The pilot's camera sits in the nose of a racing quadcopter, between a lower and an upper plate. This part is the wall at its left: it joins the plates, carries the camera's pivot and takes blows. Datum: the lower plate's upper face at the lower screw; y to the rear, z up, x from the craft's centre plane, in mm.

- Lower plate: M3 screw from below at x = 14.3, y = 0, entering 5.5.
- Upper plate: face at z = 29.5; M3 screw from above at x = 14.3, y = 5.2, entering 6.
- Pivot: y = 6.3, z = 15.1. A soft insert with a 10.25 x 10.65 plug, 4 long, is pressed in from the camera's side and must not turn. Its flange fills the space up to x = 11.3.
- The lower plate's edge is at x = 17.4, the upper plate's at 17.5.
- Crash: 40 N from above.
- 5,000 a year.

The wall must hold two screw threads and survive nose-first crashes, so it is milled from 7075 aluminium.

It is 4 mm thick, the length of the insert's plug, and thickens to 6 mm only at the two screws. Each thread then lies in the middle of its boss with 1.5 mm of metal on either side. Between x = 11.3 and 17.3 it fills the room and stays inside the plates' edges.

The window is 10 x 10.4 mm, which squeezes the plug by 0.25 mm each way. Being almost square, it also stops the insert from turning. Beside it, strips of about 7 mm in front and 4 mm behind carry the crash load: 40 N on 45 mm² is under 1 MPa.

The threads are 6.8 mm deep in 7.6 mm holes, more than either screw enters. Both holes end short of the window. Forward of the upper screw the boss is cut back to 4 mm to save mass.

The part in CadQuery (millimetres):

```python
"""Cage left."""

import cadquery as cq

PLATE_T = 2.5
ARM_T = 5
SHORT_STANDOFF = 22
Z_BOTTOM = 6
Z_ARM = Z_BOTTOM + PLATE_T
Z_CLAMP = Z_ARM + ARM_T
Z_DECK = Z_CLAMP + PLATE_T
Z_TOP = Z_DECK + SHORT_STANDOFF
CAGE_SCREW_X, CAGE_FOOT_Y, CAGE_HEAD_Y = 14.3, -68.5, -63.3
CAMERA_W = 19
PIVOT_Y = -62.2
PIVOT_Z = 23.6
INSERT_T = 1.8
CAGE_X, CAGE_T, CAGE_BOSS_T = CAMERA_W / 2 + INSERT_T, 4, 6
CAGE = [(-72.5, Z_ARM, 0.5), (-75, 29, 2), (-73.2, 33.2, 3), (-67.5, Z_TOP, 2), (-57, Z_TOP, 1.5), (-53, 29, 3), (-53, 19, 3), (-60, Z_ARM, 1.5)]
CAGE_WINDOW = (10, 10.4, 2.6)
CAGE_FOOT_TOP, CAGE_HEAD_Z, CAGE_HEAD_FRONT = 16.4, 29.3, -68  # the head reaches past the point of its tapping drill
CAGE_THREAD, CAGE_DRILLED = 6.8, 7.6
CAGE_TAPS = [(CAGE_FOOT_Y, Z_ARM, 1), (CAGE_HEAD_Y, Z_TOP, -1)]  # y, z, way in


def make_cage_left():
    """Drawn lying: x runs to the rear, y up, z outward from the wall's inner face (the brief's x = 11.3). The brief's datum lies at x = -68.5, y = 8.5."""
    step = CAGE_BOSS_T - CAGE_T
    cage = cq.Workplane("XY").polyline([(x, y) for x, y, _ in CAGE]).close().extrude(CAGE_BOSS_T)
    for x, y, radius in CAGE:
        corner = cq.selectors.NearestToPointSelector((x, y, CAGE_BOSS_T / 2))
        cage = cage.edges("|Z").edges(corner).fillet(radius)

    recess = (
        cq.Workplane("YZ", origin=(PIVOT_Y, 0, 0))
        .polyline([(CAGE_FOOT_TOP, CAGE_BOSS_T), (CAGE_FOOT_TOP + step, CAGE_T), (CAGE_HEAD_Z, CAGE_T), (CAGE_HEAD_Z, CAGE_BOSS_T)])
        .close()
        .extrude(20, both=True)
    )
    head_front = cq.Workplane("XY", origin=(CAGE_HEAD_FRONT - 20, CAGE_HEAD_Z, CAGE_T)).box(20, 20, step, centered=False)
    width, height, radius = CAGE_WINDOW
    window = (
        cq.Workplane("XY", origin=(PIVOT_Y, PIVOT_Z, 0))
        .rect(width, height)
        .extrude(CAGE_BOSS_T)
        .edges("|Z")
        .fillet(radius)
    )
    cage = cage.cut(recess).cut(head_front).cut(window)

    for y, z, way in CAGE_TAPS:  # M3
        plane = cq.Plane(origin=(y, z, CAGE_SCREW_X - CAGE_X), xDir=(1, 0, 0), normal=(0, way, 0))
        cage = cage.cut(cq.Workplane(plane).circle(3 / 2).extrude(CAGE_THREAD))
        cage = cage.cut(cq.Workplane(plane).circle(2.5 / 2).extrude(CAGE_DRILLED))
    return cage


result = make_cage_left()
```
